- Upper leg of a toy robot. It folds by itself as the body sinks, and tucks the arm in on its way.
- Datum: the hip pin, robot standing; y rearwards, z up, in mm, on the body.
- Hip pin: 2.5 dia, with 4.3 of room along it.
- Knee pin: 2.5 dia, at (-14, -15). There the shin's fork has a slot 4.4 wide and cheeks 6.4 in radius.
- Shin: folds up behind the thigh, to 26° from it. The thigh's rear edge then lies in the shin's hollow back, which is 4.4 wide at the knee.
- The thigh swings 84° about the hip, knee forwards and up.
- Arm: turns on the shoulder at (-3.5, 20). Its peg, 2.8 dia, stands at (-5.5, 10.3) and reaches in from outside to 0.3 short of the leg's middle plane.
- Late in the swing the thigh must push the peg until the arm has turned 15°. A light spring resists with under 1 N.
- Left and right legs are needed: 300,000 thighs a year, painted.

The leg carries no weight, so shape matters more than strength, and moulded ABS is enough. The piece is symmetrical about its middle plane, so one mould serves both legs.

The two eyes are 20.5 mm apart, with 2.7 mm bores that turn freely on their pins. The body is 4 mm thick, which leaves 0.2 mm on each side in the shin's slot. The knee end is a disc of 6.3 mm radius that fills the fork's outline.

The peg overlaps only the outer half of the leg. A front flange, 6.8 mm wide, gives it more to bear on; it stops short of the fork's cheeks.

On that flange, 8 to 11 mm from the hip, the front rises at 22°. The slope turns the push towards the way the arm swings. A flat front would press more nearly at the shoulder, and the peg would lock.

Shallow pockets on both sides leave a 1.6 mm web, so the thick middle does not sink. The front flange, over 4 mm through at its root, and the 4 mm knee disc stay solid and may sink a little. The fork hides the disc, but a dip in the flange's front would show under the paint: look for it on the first mouldings.

CAD program (CadQuery, mm):

```python
"""Thigh."""

from math import dist
import cadquery as cq

# Hip and knee pins as (y, z) from the toy's own origin; only the distance between them counts here
HIP = (-33, 61)
KNEE = (-47, 46)
RUN = 0.2
PIN_D = 2.5
KNEE_R = 6.3
HIP_R = 3.2
THIGH_T = 4
THIGH_W = 6.8
PEG_RAMP = [(7.8, -4.4, 6), (11, -5.7, 2)]  # foot and crest of the slope on the thigh's front that pushes the arm's peg back


def make_thigh():
    """From the hip pin, at the origin, along x to the knee; the leg's front is at -y and its middle plane at z = 0."""
    length = dist(HIP, KNEE)
    front = [(3.7, -4), *[(x, y) for x, y, _ in PEG_RAMP], (length - KNEE_R + 1.2, -4.6)]
    corners = [*front, (length - KNEE_R + 0.3, -3.2), (8, -1.4), (3.2, -1.4)]  # broad in front, and clear of the folded shin behind
    profile = cq.Sketch().polygon([*corners, corners[0]])
    for x, y, radius in PEG_RAMP:
        profile = profile.reset().vertices(cq.selectors.NearestToPointSelector((x, y, 0))).fillet(radius)
    flange = cq.Workplane("XY").placeSketch(profile.reset()).extrude(THIGH_W / 2, taper=1)

    thigh = (
        cq.Workplane("XY", origin=(0, 0, -THIGH_T / 2))
        .circle(HIP_R)
        .extrude(THIGH_T)
        .moveTo(length, 0)
        .circle(KNEE_R)
        .extrude(THIGH_T)
        .polyline([(0, -3), (3.7, -3.6), (length, -4), (length, 4), (0, HIP_R - 0.1)])
        .close()
        .extrude(THIGH_T)
    )
    # a small tab in front of the hip; the arm's peg stays over 2 mm clear of it
    tab = (
        cq.Workplane("XY", origin=(0, 0, -THIGH_T / 2))
        .polyline([(4.2, -3.6), (1.6, -6.4), (0.5, -5.4), (2, -2)])
        .close()
        .extrude(THIGH_T)
        .edges("|Z and (<X or <Y)")
        .fillet(0.3)
    )

    u0, u1, v0, v1 = 4.5, length - KNEE_R - 1, -1, 2.2
    pocket = (
        cq.Workplane("XY", origin=((u0 + u1) / 2, (v0 + v1) / 2, -3))
        .placeSketch(cq.Sketch().rect(u1 - u0, v1 - v0).vertices().fillet(1).reset())
        .extrude(3 - 0.8, taper=2)
    )

    return (
        thigh.union(tab)
        .union(flange)
        .union(flange.mirror("XY"))
        .cut(pocket)
        .cut(pocket.mirror("XY"))
        .pushPoints([(0, 0), (length, 0)])
        .circle((PIN_D + RUN) / 2)
        .cutThruAll()
    )


result = make_thigh()
```
